This loose tool tightens a drill chuck: it steadies itself in a hole in the chuck's body and turns a toothed sleeve beside it.

Taking the hole's axis, and distance from the chuck's axis, as datums:
- Hole: 8 mm diameter, mouth at 20.15 mm from the chuck's axis, 8 mm deep before the drill point, countersunk to 10 mm.
- Sleeve: 32 teeth between 20.25 and 27.5 mm from the chuck's axis. Gaps are 1.7 mm wide at the floor, with flat 20° flanks. At the inner edge the tooth tips lie 7 mm and the floors 8.8 mm from the hole's axis; outward they recede at 10° and 23°.
- Sleeve's outside: 57 mm diameter. Fingers must clear it.
- Handle: a 7.0 mm rod with a straight-knurled 7.18 mm seat, 11 mm long, pushed through crosswise.

A hand puts in 12 N·m, and the sleeve must receive at least 30 before friction. The key is dropped, oily and used daily. 5,000 a year.

To make 30 N·m from 12 takes a ratio of 2.5, so at most 12 teeth against 32. Twelve give 32 N·m and the stoutest pinion that qualifies.

The key is 42CrMo4, turned from bar with the pinion milled; pilot and pinion are hardened, then all is blackened.

- The pilot is 7.9 x 8 mm. Its 0.8 mm root fillet lies in the hole's countersink.
- The pinion widens from 17 to 22.5 mm, following the sleeve's receding teeth. Its curved flanks are crowned to bear in mid face, not on an edge, when the key tilts in its play.
- Gaps are open towards the pilot for the cutter and have round roots. They run out in a 4.5 mm collar that ties the teeth together at the back.
- The shank is 12 mm. Its 7.1 mm cross hole sits 29 mm out, so a 7 mm rod clears the sleeve by 17 mm. The hole stays soft, so the handle's seat can bite.

The part in CadQuery (millimetres):

```python
"""Key. z runs outward along the hole's axis, from the pinion's front face, which stands 20.25 mm from the chuck's axis."""

import math

import cadquery as cq

PILOT_PLAY = 0.1  # key in its hole
EDGE = 0.5  # broken edges
KEY_HOLE = 8
PILOT_D, PILOT_LENGTH, PILOT_FILLET = KEY_HOLE - PILOT_PLAY, 8, 0.8
PINION_TEETH, PINION_SMALL, PINION_LARGE, PINION_LENGTH = 12, 17, 22.5, 6.5
PINION_GAP = [(0, 5.9, 6.85, 1.6), (3.75, 6.8, 8.15, 2.1), (7.5, 7.6, 9.6, 2.9)]
PINION_FLANK, PINION_SWEEP = 2, 70  # a flank's radius and arc
SHROUD, KEY_SHANK, KEY_LENGTH, KEY_FILLET = 4.5, 12, 37, 1.5
CROSS_HOLE, CROSS_Z = 7.1, 29

SHROUD_END = PINION_LENGTH + SHROUD
KEY_OUTLINE = [
    (PILOT_D / 2 - EDGE, -PILOT_LENGTH), (PILOT_D / 2, EDGE - PILOT_LENGTH), (PILOT_D / 2, 0), (PINION_SMALL / 2, 0),
    (PINION_LARGE / 2, PINION_LENGTH), (PINION_LARGE / 2, SHROUD_END - EDGE), (PINION_LARGE / 2 - EDGE, SHROUD_END),
    (KEY_SHANK / 2, SHROUD_END), (KEY_SHANK / 2, KEY_LENGTH - EDGE), (KEY_SHANK / 2 - EDGE, KEY_LENGTH)]


def flank_point(base, width, angle):
    """Point on the upper flank, at an angle along its arc from the wall."""
    a = math.radians(angle)
    return base + PINION_FLANK * math.sin(a), width / 2 + PINION_FLANK * (1 - math.cos(a))


def pinion_gap(z, root, base, width):
    """Section of the gap on +x: a round root, parallel walls, curved flanks."""
    mid_x, mid_y = flank_point(base, width, PINION_SWEEP / 2)
    end_x, end_y = flank_point(base, width, PINION_SWEEP)
    return (
        cq.Workplane("XY", origin=(0, 0, z))
        .moveTo(root + width / 2, width / 2)
        .lineTo(base, width / 2)
        .threePointArc((mid_x, mid_y), (end_x, end_y))
        .lineTo(PINION_LARGE, end_y)
        .lineTo(PINION_LARGE, -end_y)
        .lineTo(end_x, -end_y)
        .threePointArc((mid_x, -mid_y), (base, -width / 2))
        .lineTo(root + width / 2, -width / 2)
        .threePointArc((root, 0), (root + width / 2, width / 2))
        .close()
        .val()
    )


def gap_end(z, root, base, width):
    """Upper half of the gap's section, turned half round about its centre line."""
    mid = flank_point(base, width, PINION_SWEEP / 2)
    end = flank_point(base, width, PINION_SWEEP)
    r = width / 2
    return (
        cq.Workplane("XY", origin=(0, 0, z))
        .moveTo(root, 0)
        .threePointArc((root + r * (1 - math.sqrt(0.5)), r * math.sqrt(0.5)), (root + r, r))
        .lineTo(base, r)
        .threePointArc(mid, end)
        .lineTo(PINION_LARGE, end[1])
        .lineTo(PINION_LARGE, 0)
        .close()
        .revolve(180, (0, 0), (1, 0))
    )


sections = [pinion_gap(*row) for row in PINION_GAP]
gap = cq.Workplane(obj=cq.Solid.makeLoft(sections))
gap = gap.union(gap_end(*PINION_GAP[-1]))  # the gap runs out in the shroud

key = (
    cq.Workplane("XZ")
    .polyline([(0, -PILOT_LENGTH), *KEY_OUTLINE, (0, KEY_LENGTH)])
    .close()
    .revolve()
)
for z, radius in ((0, PILOT_FILLET), (SHROUD_END, KEY_FILLET)):
    key = (
        key.edges(cq.selectors.BoxSelector((-0.1, -0.1, z - 0.1), (0.1, 0.1, z + 0.1)))
        .edges(cq.selectors.RadiusNthSelector(0))
        .fillet(radius)
    )
for i in range(PINION_TEETH):
    key = key.cut(gap.rotate((0, 0, 0), (0, 0, 1), (i + 0.5) * 360 / PINION_TEETH))
key = key.cut(
    cq.Workplane("YZ", origin=(0, 0, CROSS_Z)).circle(CROSS_HOLE / 2).extrude(KEY_SHANK, both=True)
)

result = key
```
